A toy quadcopter with a black body needs a coloured tail fin, so that its pilot can tell which way it points. It sits on the canopy's crown, whose height above the body's seam is 26.5 mm at y = −8, 24.6 at y = 20, 22.2 at y = 31 and 14.0 at y = 50 (y runs from the aircraft's centre toward the tail). The canopy offers two round pockets of 3.3 mm on the centre line, with floors at heights 22.4 (y = −4) and 18 (y = 31); each floor is 0.7 mm thick and takes a 1.4 × 4 mm tapping screw from inside. The part should hide a gate mark, 3.2 mm across and lower than the 0.4 kept free for it above the crown, at y = −9, and a window 17 mm wide from y = 0 to 27. The only load is handling, every gram counts, and 60,000 are needed a year.

The fin carries nothing, so it is a thin skin: injection moulded PP, light and tough, coloured right through.

A strip 21.5 mm wide and 1 mm thick follows the crown from y = −13.5 to 50, with 0.05 mm between them. It covers the window and the gate mark, and a shallow recess in its underside gives the mark room. The fin rises out of the strip toward the tail. It narrows upward to 4 mm at its top, which slopes up 3.5 degrees to the rear, and it is hollow. The hollow is drawn in and also lowered by 0.75 mm, so the wall is 0.75 mm at the top, about 0.94 at the sloping flanks and 1.0 at the rear.

Two 2.9 mm bosses reach down into the canopy's pockets. Their 1.1 mm pilot holes are 3.9 mm deep. The screw spends 0.7 mm of its 4 mm in the pocket's floor, so 3.3 mm enters the boss, and no screw shows outside.

The model, in CadQuery:

```python
"""Fin. The dorsal fin on its strip, which lies on the canopy."""

import math
import cadquery as cq

TRIM_WALL = 0.75  # the fin's hollow is drawn in and lowered by this
DECK = [(24, 13), (95, 7.2)]  # radius and height of the body's top round the canopy; here the 13 only places the block that the strip is cut from
EGG_Y, EGG_W, NOSE_Y, TAIL_Y, PLAN_FULLNESS = -8, 62, -69, 59, (1.9, 3.6)
CANOPY_H, CANOPY_PROFILE, CANOPY_SECTION = 26.5, (1.8, 2.25), (2.4, 4)
STRIPE_W, STRIPE_Y, STRIPE_T, STRIPE_GAP = 21.5, (-13.5, 50), 1, 0.05
FIN_BASE, FIN_TOP = (13, 46, 26, 12), (4, 31, 25.5, 26.4)  # width, length, y and z of the middle
FIN_RAKE = 3.5
FIN_BOSSES = [(-4, 22.4), (31, 18)]  # y, and z of the end
SPRUE_Y, SPRUE_D, SPRUE_ROOM = -9, 3.2, 0.4  # the canopy's sprue mark lies in a pocket under the strip
SMALL_L = 4
SMALL_PILOT_D = 1.1
SMALL_BOSS_D = 2.9


def tan(degrees):
    return math.tan(math.radians(degrees))


def boss(y, d, end, root, draft):
    """A round post along z, d across at its free end, which widens toward its root."""
    wide = d / 2 + abs(root - end) * tan(draft)
    return cq.Workplane(obj=cq.Solid.makeCone(d / 2, wide, abs(root - end), cq.Vector(0, y, end), cq.Vector(0, 0, root - end)))


def bore(y, d, z0, z1):
    return cq.Workplane(origin=(0, y, z0)).circle(d / 2).extrude(z1 - z0)


def rounded(width, length, corner):
    return cq.Sketch().rect(width, length).vertices().fillet(corner)


def tub(width, length, corner, start, end, draft, at=(0, 0)):
    """A drafted block with round corners, which narrows from start to end."""
    return cq.Workplane(origin=(*at, start)).placeSketch(rounded(width, length, corner)).extrude(end - start, taper=draft)


def arch(y, half, high, n, foot):
    """A section of the fuselage: a superellipse of fullness n that stands on z = foot."""
    turns = [k * math.pi / 200 for k in range(201)]
    rises = [abs(math.sin(t)) ** (2 / n) if 0 < k < 200 else 0 for k, t in enumerate(turns)]
    lean = high * tan(2)
    fine = [
        cq.Vector((half - min(lean, half / 2) * r) * math.copysign(abs(math.cos(t)) ** (2 / n), math.cos(t)), y, foot + high * r)
        for t, r in zip(turns, rises)
    ]
    run = [0]
    for a, b in zip(fine, fine[1:]):
        run.append(run[-1] + (b - a).Length)
    points = [fine[0]]
    for k in range(1, 12):
        s = run[-1] * k / 12
        i = sum(r <= s for r in run) - 1
        points.append(fine[i] + (fine[i + 1] - fine[i]) * ((s - run[i]) / (run[i + 1] - run[i])))
    points.append(fine[-1])
    ways = [cq.Vector(-lean, 0, way * high).normalized() * (run[-1] / 12) for way in (1, -1)]
    return cq.Wire.assembleEdges([
        cq.Edge.makeSpline(points, tangents=ways, parameters=list(range(13)), scale=False),
        cq.Edge.makeLine(fine[-1], fine[0]),
    ])


def stations(depth):
    """Along the fuselage, so deep under its skin: the share of the way to nose or tail, y, and half the width."""
    for k in range(-14, 15):
        along, rear = math.sin(math.radians(6.1 * k)), k > 0
        length = (TAIL_Y - EGG_Y if rear else EGG_Y - NOSE_Y) - depth
        yield along, EGG_Y + length * along, (EGG_W / 2 - depth) * math.sqrt(1 - abs(along) ** PLAN_FULLNESS[rear])


def canopy(depth):
    """The canopy, so deep under its skin. It reaches 1 past the seam."""
    past, arches = 1 + depth / 10, []
    for along, y, half in stations(depth):
        high = (CANOPY_H - depth) * math.sqrt(1 - abs(along) ** CANOPY_PROFILE[along > 0])
        square = CANOPY_SECTION[0] + (CANOPY_SECTION[1] - CANOPY_SECTION[0]) * ((along + 1) / 2) ** 3
        arches.append(arch(y, half, high + past, square, -past))
    return cq.Workplane(obj=cq.Solid.makeLoft(arches))


def fin_blade(depth):
    (w0, l0, y0, z0), (w1, l1, y1, z1) = FIN_BASE, FIN_TOP
    base = rounded(w0 - 2 * depth, l0 - 2 * depth, w0 / 2 - depth - 0.5)
    top = rounded(w1 - 2 * depth, l1 - 2 * depth, w1 / 2 - depth - 0.3)
    return (
        cq.Workplane()
        .placeSketch(
            base.moved(cq.Location(cq.Vector(0, y0, z0 - depth))),
            top.moved(cq.Location(cq.Vector(0, y1, z1 - depth), cq.Vector(1, 0, 0), FIN_RAKE)),
        )
        .loft()
    )


fin = (
    tub(STRIPE_W, STRIPE_Y[1] - STRIPE_Y[0], 1, DECK[0][1] - 3, 2 * DECK[0][1] + 5, 0.5, (0, sum(STRIPE_Y) / 2))
    .intersect(canopy(-STRIPE_T - STRIPE_GAP))
    .union(fin_blade(0))
    .cut(canopy(-STRIPE_GAP))
    .cut(fin_blade(TRIM_WALL))
)
for (y, z), root in zip(FIN_BOSSES, (CANOPY_H + 0.4, FIN_TOP[3] - 0.2)):
    fin = fin.union(boss(y, SMALL_BOSS_D, z, root, 0.5)).cut(bore(y, SMALL_PILOT_D, z, z + SMALL_L - 0.1))
fin = fin.cut(boss(SPRUE_Y, SPRUE_D + 0.4, CANOPY_H + SPRUE_ROOM, CANOPY_H - 0.1, 20))

result = fin
```
